Needed 1,500 times a year: the roof of a floor-cleaning robot's squeegee, a shallow chamber 680 mm wide that gathers dirty water with detergent and leads it to one suction pipe. Measured from the centre of that 38 mm pipe, two posts with 12 mm spigots carry the squeegee, 23 mm ahead and 120 mm to each side, and two small support wheels sit 8 mm ahead and 200 mm to each side, each on two M4 screws 36 mm apart along the travel. The blades' walls hang from its edges, which must stay within 60 mm ahead of the pipe and 80 mm behind it, and each support wheel pushes up with up to 150 N.

Water has to run to the middle by itself, so the rear edge is a shallow vee. It lies 17 mm behind the pipe's centre at the ends and 67 mm behind it in the middle; as the robot moves forward, the rear blade sweeps the water inward. The front edge is straight, 54 mm ahead.

The plate stands in detergent, and the posts, pipe and walls are welded to it, so it is 4 mm stainless 304, laser cut and left bare. The pipe and the spigots drop into holes 0.2 and 0.3 mm larger, which place them for welding. The support wheels' holes are tapped M4 in the plate itself, so no nuts stand on top.

A wheel's 150 N acts 80 mm outside its post: 12 N·m. Across the post's hole 91 mm of width remains, which gives 49 MPa even without the help of the walls.

The part in CadQuery (millimetres):

```python
"""Squeegee plate. x points backward, and the pipe's centre lies at x = 298, y = 0; z = 0 is the underside."""

import cadquery as cq

SIDES = (-1, 1)
KNOB_X = 275
KNOB_Y = 120
SPIGOT_X = 298
HOSE_BORE = 38
SUPPORT_X = 290
SUPPORT_Y = 200
SUPPORT_SCREWS = 36
SQUEEGEE_FRONT = 244
SQUEEGEE_END = 315
SQUEEGEE_APEX = 365
SQUEEGEE_HALF = 340
SQUEEGEE_SHEET = 4

SUPPORTS = [(SUPPORT_X, side * SUPPORT_Y) for side in SIDES]
SUPPORT_BOLTS = [(x + end * SUPPORT_SCREWS / 2, y) for x, y in SUPPORTS for end in SIDES]

left = [(SQUEEGEE_FRONT, -SQUEEGEE_HALF), (SQUEEGEE_END, -SQUEEGEE_HALF)]
plate = (
    cq.Workplane("XY")
    .polyline([*left, (SQUEEGEE_APEX, 0), *((x, -y) for x, y in left[::-1])])
    .close()
    .pushPoints([(SPIGOT_X, 0)])
    .circle((HOSE_BORE + 0.2) / 2)
    .pushPoints([(KNOB_X, side * KNOB_Y) for side in SIDES])
    .circle(12.3 / 2)
    .pushPoints(SUPPORT_BOLTS)
    .circle(4 / 2)
    .extrude(SQUEEGEE_SHEET)
)

result = plate
```
